This is the body and handle of a hand-held cookie press; it carries the trigger's pivot and houses the ratchet. Positions are from the rod's axis (toward the grip's end) and from the seam with the collar (backward).

- Collar: 57.6 mm round at the seam. Four bosses, 6.4 mm across and 13 mm long, on a grid of 21 mm along the grip by 37.4 mm across, held by 2.9 mm screws from behind. Two fingers, 2.4 mm thick and 27.6 mm apart between centres, reach 5.5 mm into the head between 16.7 and 21.4 mm and trap the pivot pin.
- Pivot pin: 5.8 × 31.6 mm, crosswise at 19.5 / 8.5 mm, pressed backward with up to 700 N.
- Trigger: up to 24.2 mm wide, swings 21.5° into the grip. Squeezed, its back edge passes 48 / 36.5 and 80 / 40.8 mm and must stop there.
- Catch: 1.8 mm plate against the seam, 30 mm over its lugs, slides 3 mm toward the grip. Between squeezes the rod presses it backward with up to 470 N.
- Button: 14.4 × 8 mm, opposite the grip, slides 3 mm toward it. Inside the head its prongs stand 14 mm from the seam and must not lift.
- Return spring: 1.2 mm wire, coiled round the pivot pin. One leg, 4.8 mm off the middle, presses backward on the head at 50 / 38 mm.
- Rod: 9 mm square channel, leaves through the back.
- Back of the grip: at most 54 mm behind the seam.
- 200,000 a year.

Everything the head carries can enter from the seam, so I make it one ABS moulding with a straight pull along the rod's axis, 2.2 mm walls and 0.6° draft.

Two inner walls, 25.2 mm apart, carry pin and catch. The pin's seats are slots open to the front, so they need no slides, and they stop short of the outer skin. Under the pin the walls are 3 mm thick: 700 / (2 × 3 × 5.8) = 20 MPa, about half of ABS's yield. A 2 mm deep track across the same walls guides the catch's lugs and takes their load where the walls are 2.4 mm thick: 470 / (2 × 2.4 × 9) = 11 MPa.

Two 1.6 mm ribs in the grip stop the trigger along its back edge. The first is notched for the return spring's leg.

Sockets locate the collar's bosses, and wells from the back take the screws, each joined to the shell. The rod leaves through a slot that follows its smooth faces and clears its teeth. The grip's back lies 47.5 mm behind the seam.

The part in CadQuery (millimetres):

```python
"""Head."""

from math import cos, radians, sin, sqrt, tan
import cadquery as cq

WALL, DRAFT, PLAY = 2.2, 0.6, 0.2
HEAD_R, HEAD_L, HEAD_EDGE, NECK_R, BAND_H = 28.8, 37, 5, 5, 0.8
GRIP_W, GRIP_ROOT, GRIP_RIM = 30.4, 34.5, 0.9
GRIP_FRONT = [(GRIP_ROOT, 0), (39, 5.5), (46, 10), (56, 12.7), (73, 13.3), (92, 12.5), (111, 10.2), (126, 7.5)]
GRIP_BACK = [(125, -5, 0), (121.5, 47.5, 10), (80, 47.5, 220), (20, HEAD_L, 100), (-40, HEAD_L, 0), (-40, -5, 0)]  # with corner radii
GRIP_RIBS, WEB = (48, 80), 1.6
SEAT_IN, SEAT_T, SEAT_FROM, SEAT_L = 12.6, 2.4, -13, 40  # the two walls that carry pivot pin and catch
SCREW_GRID = (21, 37.4, 2, 2)
BOSS_R = 3.2
BOSS_L = 13
WELL_R = 3.3
ROD_W, ROD_T, ROD_BEND = 9, 1, 1.5
TOOTH_H = 1.8
ROOT_X = ROD_W / 2 - TOOTH_H
CATCH_T = 1.8
CATCH_Y = 0.1
CATCH_LUG = (-1, 8)
BUTTON_W = 14.4
BUTTON_H = 8
KEEPER_X = -12
PRONG_H = 14
PRESS = 3
SWING = 21.5
TRIGGER_TIP, TRIGGER_HEEL = (107, -20.5), (113.5, 10)
NOSE = [(20, 33), (6.5, 33), (6.5, 21), (13.5, 2), (26, 2), (28, 0)]
PIVOT, PIVOT_D, PIVOT_L = (19.5, 8.5), 6, 31.6
NOTCH_W, NOTCH_H = 11.4, 1.5  # in the first grip rib, for the return spring's leg


def rounded(corners):
    """A polygon from (x, y, corner radius)."""
    points = [cq.Vector(x, 0, y) for x, y, _ in corners]  # upright, in the XZ plane
    wire = cq.Wire.makePolygon(points, close=True)
    for point, (_, _, r) in zip(points, corners):
        if r:
            corner = min(wire.Vertices(), key=lambda v: (v.Center() - point).Length)
            wire = wire.fillet2D(r, [corner])
    return wire


def rod_guide():
    """A slot round the rod's smooth faces. Its tongue runs in the channel, and the teeth touch nothing."""
    left, width, bend = -ROD_W / 2 - PLAY, ROD_W + 2 * PLAY, ROD_BEND + ROD_T + PLAY
    gap = ROD_T + 2 * PLAY
    slot = (
        cq.Workplane()
        .box(ROOT_X - left, width, WALL, centered=(False, True, False))
        .edges("|Z and <X")
        .fillet(bend)
        .translate((left, 0, 0))
    )
    tongue = (
        cq.Workplane()
        .box(ROOT_X - left - gap, width - 2 * gap, WALL, centered=(False, True, False))
        .edges("|Z and <X")
        .fillet(bend - gap)
        .translate((left + gap, 0, 0))
    )
    ends = (
        cq.Workplane()
        .center(ROOT_X + TOOTH_H / 2 + PLAY, 0)
        .rarray(1, ROD_W - ROD_T, 1, 2)
        .rect(TOOTH_H + 1.6, ROD_T + 1.2)
        .extrude(WALL)
        .edges("|Z")
        .fillet(0.4)
    )
    return slot.cut(tongue).union(ends)


def housing(inset):
    """Solid form of head and grip, this far under their skin."""
    r, w = HEAD_R - inset, GRIP_W / 2 - inset
    neck_y = GRIP_W / 2 + NECK_R  # centre of the neck's arc
    neck_x = sqrt((HEAD_R + NECK_R) ** 2 - neck_y**2)
    k = r / (HEAD_R + NECK_R)
    form = (
        cq.Workplane()
        .moveTo(150, -w)
        .lineTo(150, w)
        .lineTo(neck_x, w)
        .tangentArcPoint((neck_x * k, neck_y * k), relative=False)
        .threePointArc((-r, 0), (neck_x * k, -neck_y * k))
        .tangentArcPoint((neck_x, -w), relative=False)
        .close()
        .extrude(50, taper=DRAFT)
    )
    side = cq.Workplane("XZ").add(rounded(GRIP_BACK)).toPending()
    if inset:
        side = side.offset2D(-inset)
    form = form.intersect(side.extrude(HEAD_R + 1, both=True))
    sides = [f for f in form.faces().vals() if f.Center().x < TRIGGER_TIP[0] and abs(f.normalAt().z) < 0.1]
    side_edges = [e for f in sides for e in f.Edges()]
    rim = [e for e in form.edges().vals() if e.Center().z > 1 and sum(e.isSame(s) for s in side_edges) == 1]
    return form.newObject(rim).fillet(HEAD_EDGE - inset)


def trigger_gap():
    """The room in front of the grip."""
    return (
        cq.Workplane("XZ")
        .spline(GRIP_FRONT)
        .lineTo(GRIP_FRONT[-1][0], -10)
        .lineTo(GRIP_ROOT, -10)
        .close()
        .extrude(GRIP_W, both=True)
    )


def stop_height(x):
    """Where the back edge of the squeezed trigger lies."""
    c, s = cos(radians(SWING)), sin(radians(SWING))
    px, py = PIVOT
    (ax, ay), (bx, by) = (
        (px + (u - px) * c - (v - py) * s, py + (u - px) * s + (v - py) * c) for u, v in (NOSE[0], TRIGGER_HEEL)
    )
    return ay + (x - ax) * (by - ay) / (bx - ax)


def seat_walls(x, length, thickness):
    """A pair of walls, centred on x, that thicken upwards from the open end of the head."""
    y = SEAT_IN + thickness / 2
    spread = 2 * HEAD_L * tan(radians(DRAFT))
    return (
        cq.Workplane(origin=(0, 0, HEAD_L))
        .pushPoints([(x, -y), (x, y)])
        .rect(length + spread, thickness + spread)
        .extrude(-HEAD_L, taper=DRAFT)
    )


inside = seat_walls(SEAT_FROM + SEAT_L / 2, SEAT_L, SEAT_T)
inside = inside.union(seat_walls(PIVOT[0], 2 * PIVOT_D, PIVOT_L / 2 - SEAT_IN - PLAY))  # thicker under the pin
keeper = (  # keeps the button down
    cq.Workplane(origin=(KEEPER_X, 0, PRONG_H + PLAY))
    .rect(WEB, 2 * SEAT_IN + SEAT_T)
    .extrude(HEAD_L, taper=-DRAFT)
)
inside = inside.union(keeper)
for x in (-SCREW_GRID[0] / 2, SCREW_GRID[0] / 2):  # screw wells, each joined to the shell
    for y in (-SCREW_GRID[1] / 2, SCREW_GRID[1] / 2):
        well = (
            cq.Workplane(cq.Plane((x, y, BOSS_L - 1.5), (x, y, 0), (0, 0, 1)))
            .circle(WELL_R + 1.5)
            .extrude(HEAD_L, taper=-DRAFT)
            .center((WELL_R + 3) / 2, 0)
            .rect(WELL_R + 3, 2 * WELL_R)
            .extrude(HEAD_L, taper=-DRAFT)
        )
        inside = inside.union(well)
for x in GRIP_RIBS:  # the trigger bottoms on these ribs
    rib = (
        cq.Workplane("XZ")
        .polyline([(x, stop_height(x)), (x + WEB, stop_height(x + WEB)), (x + WEB + 0.3, 50), (x - 0.3, 50)])
        .close()
        .extrude(GRIP_W, both=True)
    )
    inside = inside.union(rib)
notch = cq.Workplane(origin=(GRIP_RIBS[0], 0, stop_height(GRIP_RIBS[0]))).box(4 * WEB, NOTCH_W, 2 * NOTCH_H)
inside = inside.cut(notch).intersect(housing(WALL * 0.7))

# raised band opposite the grip
head = cq.Workplane().circle(HEAD_R + BAND_H).extrude(HEAD_L - 0.5, taper=DRAFT).faces(">Z").edges().fillet(3.5)
head = head.intersect(cq.Workplane().center(-HEAD_R, 0).rect(2 * HEAD_R, GRIP_W - 2).extrude(HEAD_L, taper=DRAFT))
gap = trigger_gap()
head = head.union(housing(0)).cut(housing(WALL)).cut(gap)


def on_grip_rim(edge):
    """Whether an edge borders the room in front of the grip."""
    middle = edge.positionAt(0.5)
    return middle.x > GRIP_ROOT + 1 and gap.val().distance(cq.Vertex.makeVertex(*middle.toTuple())) < 0.01


head = head.edges().filter(on_grip_rim).fillet(GRIP_RIM)
head = head.union(inside)

button_notch = (  # notch for the button
    cq.Workplane(origin=(-HEAD_R, 0, BUTTON_H + PLAY))
    .rect(10, BUTTON_W + 2 * PLAY)
    .extrude(-2 * BUTTON_H, taper=-DRAFT)
)
head = head.cut(button_notch).cut(rod_guide().translate((0, 0, HEAD_L - WALL)))

# seats of the pivot pin, closed at its ends
seat = PIVOT_D / 2
pin_seats = (
    cq.Workplane("XZ", origin=(PIVOT[0], 0, PIVOT[1]))
    .moveTo(seat, 0)
    .threePointArc((0, seat), (-seat, 0))
    .lineTo(-seat - 0.15, -PIVOT[1])
    .lineTo(seat + 0.15, -PIVOT[1])
    .close()
    .extrude(HEAD_R, both=True)
    .intersect(cq.Workplane().rect(2 * HEAD_R, PIVOT_L + 4 * PLAY).extrude(HEAD_L, taper=DRAFT))
)
head = head.cut(pin_seats)

track = (  # track of the catch's lugs
    cq.Workplane(origin=(CATCH_LUG[0] - 1, 0, 0))
    .box(
        CATCH_LUG[1] - CATCH_LUG[0] + PRESS + 1.5,
        2 * (SEAT_IN + SEAT_T + 0.5),
        CATCH_T + 2 * CATCH_Y,
        centered=(False, True, False),
    )
)
head = head.cut(track)

for z, r, depth in ((BOSS_L, BOSS_R, -BOSS_L), (BOSS_L + WALL, WELL_R, HEAD_L)):  # sockets that locate the collar, and wells
    head = head.cut(cq.Workplane(origin=(0, 0, z)).rarray(*SCREW_GRID).circle(r).extrude(depth, taper=-DRAFT))
head = head.cut(cq.Workplane().rarray(*SCREW_GRID).circle(1.6).extrude(HEAD_L))

result = head
```
